This part hangs a rotary drive in a vacuum chamber's floor and closes the opening. We need 300 a year. Datum: floor face z = 0, up positive.

- Floor: flat, 122 mm opening, four M8 on a 160 circle at 45°. Vacuum above, 1 bar below. Room: 200 mm diameter, top below z = 27.
- Seal cartridge, from above: 89 mm head resting at z = 6, 59.9 mm body with an O-ring at z = −3 to 0, four M5 on a 75 circle at 45°, reaching 9.5 mm in.
- Reducer, at z = −30: 94.9 mm spigot, 3.5 high; six M5 on a 103 circle from 0°, reaching 12.5 mm in. Its turning 66 mm nose ends at z = −29.5.
- Host fittings: 9 mm seats, floor z = 19, over M5 at (0, 76.5) and (−4, −82); 11 mm seat, floor z = 17, over M3 at (0, −47.5), running 2.5 mm into the cartridge's head, which is cut to match; M3 at (±22, −43) and (0, −69.5). Origin mark at 0°.

It carries 60 N m of reaction torque.

Air pressure sets the main load: 0.1 MPa over a 134 mm seal diameter lifts the part with 1.41 kN, about 350 N per M8. Aluminium 6061 is ample for that. It is turned from a billet in two chuckings, drilled from both sides and anodised.

The flange is 180 mm across and 24 mm thick, with M8 counterbores 13 mm deep, which leaves 11 mm under the heads. A 5 mm cord lies in a 4 mm deep dovetail under the flange. The 4.4 mm mouth keeps it in while the unit is lowered.

The cartridge's 60 mm bore is 20 mm long and covers its O-ring. Its M5 holes are blind, with about 5 mm of metal below them, because a through hole would join air to vacuum. An 84 mm room follows beneath, and a 95 mm pilot centres the reducer. Two M8 threads jack the flange off the floor.

CAD program (CadQuery, mm):

```python
"""Flange. Here z = 0 is the neck's lower face, and the floor face lies at z = 30. Z_NECK, Z_TOP and Z_RINGS are heights in the whole drive."""

from math import cos, hypot, radians, sin, tan
import cadquery as cq

PITCH = {3: 0.5, 4: 0.7, 5: 0.8, 6: 1.0, 8: 1.25}  # ISO metric coarse
TAP_DRILL = {3: 2.5, 4: 3.3, 5: 4.2, 6: 5.0, 8: 6.8}
CLEARANCE = {3: 3.4, 4: 4.5, 5: 5.5, 8: 9.0}
DRILL_POINT = 140
MOUTH = 0.3  # chamfer at the mouth of a hole
EDGE = 0.5  # chamfer of turned edges and lead-ins
SCRIBE_DEPTH = 0.4  # 90 degree origin lines
DOWN, UP = -1, 1
Z_NECK = 170
Z_TOP = 224
Z_RINGS = 223.5
FLANGE_O_RING = (129, 5)
FLANGE_D, FLANGE_T, NECK_D = 180, 24, 116
FLANGE_H = Z_TOP - Z_NECK
NECK_H = FLANGE_H - FLANGE_T
FIXING_CIRCLE, FIXING_BORE, FIXING_DEPTH = 160, 14, 13  # four M8 hold the unit in the chamber's floor
JACK_ANGLE = -35
LOCATORS, LOCATOR_D, LOCATOR_DEPTH = [(0, 76.5), (-4, -82)], 9, 5
KEY_SEAT, KEY_SEAT_D, KEY_SEAT_DEPTH = (0, -47.5), 11, 7
BRACKET_HOLES, BRACKET_TAP, BRACKET_MOUTH = [(-22, -43), (22, -43), (0, -69.5)], 6, 0.6
SEAT_TAP = 8  # M5 under the locators, M3 under the key seat
FLANGE_GROOVE_W, FLANGE_GROOVE_DEPTH, DOVETAIL_ANGLE = 9, 4, 60  # its mouth, 4.4 wide, keeps the cord of 5 in
FLANGE_GROOVE_R, DOVETAIL_ENTRY_D = sum(FLANGE_O_RING) / 2, 8.5  # the cutter goes in by a hole
NECK_ROOM_D, NECK_ROOM_H = 84, 16
PILOT_D, PILOT_DEPTH = 95, 4  # centres the reducer on the neck
STACK_CIRCLE = 103
STACK_BOLTS = 6
STACK_TAP = 14
HOUSING_D, HOUSING_GAP, HOUSING_HEAD = 89, 0.4, 17.5
HOUSING_H = Z_RINGS - Z_NECK
HOUSING_SEAT = HOUSING_H - HOUSING_HEAD
HOUSING_BODY_D = 60
HOUSING_CIRCLE = 75
HOUSING_TAP = 11.5


def polar(r, angle, centre=(0, 0)):
    return centre[0] + r * cos(radians(angle)), centre[1] + r * sin(radians(angle))


def on_circle(d, count, start=0, centre=(0, 0)):
    return [polar(d / 2, start + 360 * k / count, centre) for k in range(count)]


FIXING_HOLES = on_circle(FIXING_CIRCLE, 4, 45)
JACK_HOLES = on_circle(FIXING_CIRCLE, 2, JACK_ANGLE)
STACK_HOLES = on_circle(STACK_CIRCLE, STACK_BOLTS)
HOUSING_HOLES = on_circle(HOUSING_CIRCLE, 4, 45)


def at(points, z, tool):
    return cq.Workplane("XY", origin=(0, 0, z)).pushPoints(points).eachpoint(lambda loc: tool.moved(loc), True)


def chamfered(rows):
    """Rows are the corners of a turned section: (diameter, z), or (diameter, z, chamfer)."""
    points = []
    for k, (d, z, *chamfer_size) in enumerate(rows):
        if not chamfer_size:
            points.append((d, z))
            continue
        for d2, z2, *_ in (rows[k - 1], rows[(k + 1) % len(rows)]):
            share = chamfer_size[0] / hypot((d2 - d) / 2, z2 - z)
            points.append((d + (d2 - d) * share, z + (z2 - z) * share))
    return points


def turned(points):
    """Revolves a section of (radius, z) points about the z axis."""
    return cq.Workplane("XZ").polyline(points).close().revolve(360, (0, 0, 0), (0, 1, 0))


def hole(rows, way):
    """The tool for a hole of these (diameter, depth) steps."""
    return turned([(d / 2, way * depth) for d, depth in [(0, 0), *rows]]).val()


def mouth_rows(d, mouth):
    return [(d + 2 * mouth, 0), (d, mouth)] if mouth else [(d, 0)]


def point_rows(d, depth, angle=DRILL_POINT):
    return [(d, depth), (0, depth + d / 2 / tan(radians(angle / 2)))]


def plain_hole(d, depth, way=DOWN, mouth=MOUTH):
    return hole([*mouth_rows(d, mouth), (d, depth), (0, depth)], way)


def drilled_depth(size, depth):
    return depth + 3 * PITCH[size]


def tapped_hole(size, depth, way=DOWN, mouth=MOUTH):
    return hole([*mouth_rows(size, mouth), (size, depth), (TAP_DRILL[size], depth), *point_rows(TAP_DRILL[size], drilled_depth(size, depth))], way)


def counterbored_hole(size, bore, bore_depth, depth):
    return hole([*mouth_rows(bore, MOUTH), (bore, bore_depth), (CLEARANCE[size], bore_depth), (CLEARANCE[size], depth), (0, depth)], DOWN)


def origin_line(z, length):
    """The line that is engraved along +x."""
    return (
        cq.Workplane("YZ")
        .polyline([(-SCRIBE_DEPTH, z), (0, z - SCRIBE_DEPTH), (SCRIBE_DEPTH, z)])
        .close()
        .extrude(length)
    )


FLANGE_SECTION = [
    (HOUSING_D + HOUSING_GAP, FLANGE_H, EDGE), (FLANGE_D, FLANGE_H, 1), (FLANGE_D, NECK_H, EDGE), (NECK_D, NECK_H), (NECK_D, 0, EDGE),
    (PILOT_D, 0, EDGE), (PILOT_D, PILOT_DEPTH), (NECK_ROOM_D, PILOT_DEPTH), (NECK_ROOM_D, NECK_ROOM_H),
    (HOUSING_BODY_D, NECK_ROOM_H), (HOUSING_BODY_D, HOUSING_SEAT, 1), (HOUSING_D + HOUSING_GAP, HOUSING_SEAT)]

flange = turned([(d / 2, z) for d, z in chamfered(FLANGE_SECTION)])

# dovetail groove for the O-ring that seals on the chamber
half_floor = FLANGE_GROOVE_W / 2
half_mouth = half_floor - FLANGE_GROOVE_DEPTH / tan(radians(DOVETAIL_ANGLE))
flange = flange.cut(turned([
    (FLANGE_GROOVE_R - half_mouth, NECK_H),
    (FLANGE_GROOVE_R + half_mouth, NECK_H),
    (FLANGE_GROOVE_R + half_floor, NECK_H + FLANGE_GROOVE_DEPTH),
    (FLANGE_GROOVE_R - half_floor, NECK_H + FLANGE_GROOVE_DEPTH),
]))
flange = flange.cut(at([(0, FLANGE_GROOVE_R)], NECK_H, plain_hole(DOVETAIL_ENTRY_D, FLANGE_GROOVE_DEPTH, UP, mouth=0)))

flange = (
    flange
    .cut(at(FIXING_HOLES, FLANGE_H, counterbored_hole(8, FIXING_BORE, FIXING_DEPTH, FLANGE_T)))
    # the mouths on the underside are chamfered too
    .cut(at(FIXING_HOLES, NECK_H, plain_hole(CLEARANCE[8], FLANGE_T - FIXING_DEPTH, UP)))
)
for z, way in ((FLANGE_H, DOWN), (NECK_H, UP)):
    flange = flange.cut(at(JACK_HOLES, z, plain_hole(8, FLANGE_T / 2, way)))

flange = (
    flange
    .cut(at(LOCATORS, FLANGE_H, plain_hole(LOCATOR_D, LOCATOR_DEPTH, mouth=1)))
    .cut(at(LOCATORS, FLANGE_H - LOCATOR_DEPTH, tapped_hole(5, SEAT_TAP)))
    .cut(at([KEY_SEAT], FLANGE_H, plain_hole(KEY_SEAT_D, KEY_SEAT_DEPTH, mouth=1)))
    .cut(at([KEY_SEAT], FLANGE_H - KEY_SEAT_DEPTH, tapped_hole(3, SEAT_TAP, mouth=BRACKET_MOUTH)))
    .cut(at(BRACKET_HOLES, FLANGE_H, tapped_hole(3, BRACKET_TAP, mouth=BRACKET_MOUTH)))
    .cut(at(HOUSING_HOLES, HOUSING_SEAT, tapped_hole(5, HOUSING_TAP)))
    .cut(at(STACK_HOLES, 0, tapped_hole(5, STACK_TAP, UP)))
    .cut(origin_line(FLANGE_H, FLANGE_D / 2))
)

result = flange
```
